- Job: hold two flat metal sheets apart and parallel in a mobile robot. Four posts separate its floor plate and deck; four more carry a tall mast behind its frame.
- Datum: the post's axis and one end face. The second sheet's face lies 87 mm from the first in both places.
- Each sheet has a 6.6 mm hole on the axis. The screws come from outside and reach 12 to 14 mm into the post.
- Behind the frame, each post passes through a 17 mm opening in a cover.
- Load from the mast, per post: 300 N along the axis and 150 N across it, with both ends held square.
- Dry, indoors.
- 800 a year.

One post serves both places, because the gap is 87 mm in each. The 6.6 mm holes call for M6, so I tap both ends and make the holes 18 mm deep, past the longest screw's 14. That leaves 51 mm of solid bar between them.

A diameter of 14 mm leaves 1.5 mm all round in the cover's opening and 4 mm of wall round the thread. With both ends held, 150 N across gives 150 x 87 / 2 = 6,500 N mm. At the tapped section that is about 25 MPa, and 300 N along the axis adds 2.4. Aluminium 6061-T6 carries this easily.

Bright round bar needs no work on its outside: it is faced to length, drilled and tapped on the lathe. A 0.5 mm chamfer at each end keeps burrs off the seating faces, which set the sheets parallel.

CAD program (build123d, mm):

```python
"""Post."""

from build123d import *

POST_D = 14
POST_L = 87
CUT = Mode.SUBTRACT


def level(z):
    """Sketch plane (x, y) that extrudes up."""
    return Plane.XY.offset(z)


def rounds(plane, spots, d, length, mode=Mode.ADD):
    """Round bosses on a sketch plane."""
    with BuildSketch(plane) as circles:
        with Locations(*spots):
            Circle(d / 2)
    extrude(circles.sketch, length, dir=plane.z_dir, mode=mode)


def holes(plane, spots, d, depth):
    rounds(plane, spots, d, depth, CUT)


MIDDLE = [(0, 0)]


def tapped_ends(spots, length, thread, depth=18):
    holes(level(0), spots, thread, depth)
    holes(level(length), spots, thread, -depth)


with BuildPart() as post:
    rounds(level(0), MIDDLE, POST_D, POST_L)
    chamfer(post.edges().filter_by(GeomType.CIRCLE), 0.5)
    tapped_ends(MIDDLE, POST_L, 6)

result = post.part
```
